Two servo motors stand out from a robot arm's turret, in reach of knocks and hands. Each needs a guard round its four sides; that makes 600 a year. Distances along the motor count backward from its mounting face.

- The motor is 130 mm square and 160 mm long, and gets warm.
- A terminal tower, 40 mm wide, stands out of one side from 20 to 68 mm. Its plug sockets begin 93.5 mm from the motor's axis and must stay outside the guard.
- A flat lid at 168 mm closes the rear, carries the guard and is cut to its outline.
- On the second motor, guard and lid sit 40 mm farther back.
- There an 18 mm cable bundle runs parallel to the motor, its centre 122 mm from the axis, straight off a corner away from the tower.
- The guard goes on from behind, over the tower, and must not touch the mounting face.
- Dust and weld spatter; no sharp edges.

A guard without load needs only thin sheet: one laser-cut strip of 1.5 mm DC01, bent into a square tube and welded shut.

At 168 mm outside it leaves 17.5 mm of air on each side of the motor and 9.5 mm to the plug sockets. The cable bundle settles the corners. A sharp one would reach 119 mm from the axis, into a bundle that begins at 113. Rolled to a 20 mm radius, it ends at 110.5.

The tube runs from 2 to 168 mm, just off the mounting face and up to the lid, to which it is welded. A slot 44 mm wide, open at the front, lets it slide over the tower; it ends at 70 mm, 2 mm past the tower. On the second motor, where the guard sits 40 mm farther back, the same slot ends 42 mm past the tower and leaves a hole of 44 x 42 mm, which lets in fingers and spatter. Cut to 30 mm instead of 70 in that guard's strip, the slot would leave no such hole.

The seam lies in the middle of that same side, so the slot shortens the weld from 166 to 98 mm. The strip is tumbled to take off its sharp edges, and powder-coated after welding.

CAD program (build123d, mm):

```python
"""Motor cover."""

import math
from build123d import *

def corners(dx, dy, x=0, y=0):
    return [(x + i * dx / 2, y + j * dy / 2) for i, j in ((1, 1), (-1, 1), (-1, -1), (1, -1))]


SHEET = 1.5
COVER_W = 168
COVER_R = 20
COVER_Z = (2, 168)
COVER_SLOT = (44, 70)


def outline(points, radius=0):
    with BuildSketch() as sketch:
        Polygon(*(points if area_of(points) > 0 else points[::-1]), align=None)
        if radius:
            fillet(sketch.vertices(), radius)
    return sketch.sketch


def area_of(points):
    return sum(a[0] * b[1] - b[0] * a[1] for a, b in zip(points, [*points[1:], points[0]])) / 2


def between(xs, ys, radius=0):
    return outline([(xs[0], ys[0]), (xs[1], ys[0]), (xs[1], ys[1]), (xs[0], ys[1])], radius)


def centred(w, h, radius=0, x=0, y=0):
    return outline(corners(w, h, x, y), radius)


def prism(sketch, start, end, plane=Plane.XY, taper=0, mode=Mode.ADD):
    """A sketch drawn from one level of a plane to another."""
    return extrude(plane.offset(start) * sketch, amount=abs(end - start), dir=plane.z_dir * math.copysign(1, end - start), taper=taper, mode=mode)


SIDE = Plane.XZ  # sketches in x and z; levels count toward -y

with BuildPart() as cover:
    prism(centred(COVER_W, COVER_W, COVER_R), *COVER_Z)
    prism(centred(COVER_W - 2 * SHEET, COVER_W - 2 * SHEET, COVER_R - SHEET), *COVER_Z, mode=Mode.SUBTRACT)
    prism(centred(COVER_SLOT[0], 2 * COVER_SLOT[1], 3), 0, COVER_W, SIDE, mode=Mode.SUBTRACT)  # passes the motor's terminal tower
    prism(between((-0.1, 0.1), COVER_Z), 0, COVER_W, SIDE, mode=Mode.SUBTRACT)  # welded seam

result = cover.part
```
